Design the body of a 40 mm motor spindle; 2,000 a year. Stations are in mm behind the spindle's front face.

- Outside: a 40 h6 clamp grips it at 50 to 110.
- Front cover: flange to 1.9, M35 x 1 male thread to 11, then a 31.9 nose.
- Bearing set: 32 outside, 16.5 to 40.5. The cover pushes it rearwards.
- Stator: 34.9 across, 50 to 110, bonded in from the rear. Its live end turns are 31 across and start at 44; keep 1.5 clear. An M3 x 3 set screw at 74.5 enters its groove to radius 16.7.
- Rear seat: 35.98 across, 119 to 127, with a 45 degree front cone from 35. The cap pushes it forwards. A second M3 screw, opposite the first, keys it at 123.
- Cap: M37 x 0.75 to 133.5, a 1 mm O-ring in a 35.7 groove to 135, flange from 136.3.

Everything warms by some 45 K. Splashes and metal dust reach it.

The bearings must stay tight while everything warms, so I take stainless 420, which grows much as bearing steel does and resists splashes. It is turned from hollow bar, and the outside and seats are ground.

The sleeve runs from 2.5 to 136, short of both flanges, so cover and cap clamp their stacks before they can touch it. A web at 40.5, 2 mm thick with a 28.6 bore, stops the bearing set. Behind it a 34 mm bore gives the end turns their 1.5 mm.

The stator rests on the step from 34 to 35 at station 50. At 119 the bore opens by a 45 degree cone to 36. This cone leads the stator in and later locates the rear seat. Reliefs 0.3 deep and 2 wide let the wheel run out at the bearing and stator shoulders.

Both M3 holes are countersunk, and the screws end 0.3 mm below the surface, clear of the clamp. The rear mouth widens to 38, so the O-ring enters without being cut.

The model, in OpenSCAD:

```openscad
// Sleeve.

$fn = 96;
eps = 0.01;

BODY_D = 40;
COVER_SEAM = 0.6;  // keeps the cover's flange off the sleeve, also on the narrowest matched bearing set to ISO 492
EDGE = 0.3;  // broken edge
UNDERCUT = 0.3;  // depth of the wheel's run-out at a ground shoulder
V_RING_W = 4.5;
COLLAR_WEB = 2;
SEAL_FACE_AT = COLLAR_WEB + V_RING_W;
SEAL_WALL = 1.5;
FRONT_D = 32;
FRONT_W = 9;
LOCK_W = 8;
SPACER_W = 6;
LOCK_AT = SEAL_FACE_AT + SEAL_WALL + 0.5;
FRONT_AT = LOCK_AT + LOCK_W;
SPACER_AT = FRONT_AT + FRONT_W;
SHOULDER_AT = SPACER_AT + SPACER_W + FRONT_W;
CORE_AT = 50;
CORE_SEAT_D = 35;
RELIEF_W = 2;
COVER_FLANGE = 1.9;
COVER_THREAD = 35;
SEAT_AT = 119;
SEAT_W = 8;
PILOT_D = 36;
PILOT_L = 6;
SEAT_CONE = (PILOT_D - CORE_SEAT_D) / 2;
M3 = 3;
SLEEVE_AT = COVER_FLANGE + COVER_SEAM;
SLEEVE_END_AT = 136;
SIDE_HOLE_AT = 74.5;
SIDE_HOLE_SINK = 4;
SEAT_SCREW_AT = SEAT_AT + SEAT_W / 2;  // opposite the side hole
SEAT_SCREW_SINK = 3.2;
FRONT_THREAD_END_AT = 12;
FRONT_CORE_D = 34;
FRONT_CORE_END_AT = 14;
WEB_BORE = 28.6;
WEB_W = 2;
END_TURN_ROOM_D = 34;
CAP_THREAD = 37;
REAR_CORE_D = 36.2;
SEAL_BORE = 37.3;
SEAL_BORE_L = 2.5;
SEAL_MOUTH_D = 38;  // the mouth is wider than the O-ring
SEAL_MOUTH_L = 1;
STEP_AT = SEAT_AT + PILOT_L;
CAP_AT = SEAT_AT + SEAT_W;
REAR_THREAD_AT = CAP_AT - 0.5;

// Half the section of a round piece, from its [diameter, z] corners.
module section(corners) {
    polygon([for (c = corners) [c[0] / 2, c[1]]]);
}

// Countersunk hole down from z = 0, with a 90 degree sink.
module countersunk_hole(d, sink, depth) {
    rotate_extrude()
        section([
            [0, -depth], [d, -depth], [d, -(sink - d) / 2],
            [sink, 0], [sink, eps], [0, eps]
        ]);
}

module sleeve() {
    front = SLEEVE_AT;
    rear = SLEEVE_END_AT;

    difference() {
        rotate_extrude()
            difference() {
                section([
                    [BODY_D - 2 * EDGE, rear], [BODY_D, rear - EDGE],
                    [BODY_D, front + EDGE], [BODY_D - 2 * EDGE, front],
                    [COVER_THREAD, front], [COVER_THREAD, FRONT_THREAD_END_AT],
                    [FRONT_CORE_D, FRONT_THREAD_END_AT], [FRONT_CORE_D, FRONT_CORE_END_AT - 1],
                    [FRONT_D, FRONT_CORE_END_AT], [FRONT_D, SHOULDER_AT],
                    [WEB_BORE, SHOULDER_AT], [WEB_BORE, SHOULDER_AT + WEB_W],
                    [END_TURN_ROOM_D, SHOULDER_AT + WEB_W], [END_TURN_ROOM_D, CORE_AT],
                    [CORE_SEAT_D, CORE_AT], [CORE_SEAT_D, SEAT_AT],
                    [PILOT_D, SEAT_AT + SEAT_CONE], [PILOT_D, STEP_AT],
                    [REAR_CORE_D, STEP_AT + EDGE], [REAR_CORE_D, REAR_THREAD_AT],
                    [CAP_THREAD, REAR_THREAD_AT], [CAP_THREAD, rear - SEAL_BORE_L],
                    [SEAL_BORE, rear - SEAL_BORE_L], [SEAL_BORE, rear - SEAL_MOUTH_L],
                    [SEAL_MOUTH_D, rear]
                ]);
                for (relief = [[FRONT_D, SHOULDER_AT - RELIEF_W], [CORE_SEAT_D, CORE_AT]])
                    translate([0, relief[1]])
                        square([relief[0] / 2 + UNDERCUT, RELIEF_W]);
            }

        // [turn, z, sink]
        for (hole = [[0, SIDE_HOLE_AT, SIDE_HOLE_SINK], [180, SEAT_SCREW_AT, SEAT_SCREW_SINK]])
            rotate([0, 0, hole[0]])
                translate([BODY_D / 2, 0, hole[1]])
                    rotate([0, 90, 0])
                        countersunk_hole(M3, hole[2], BODY_D / 4);
    }
}

sleeve();
```
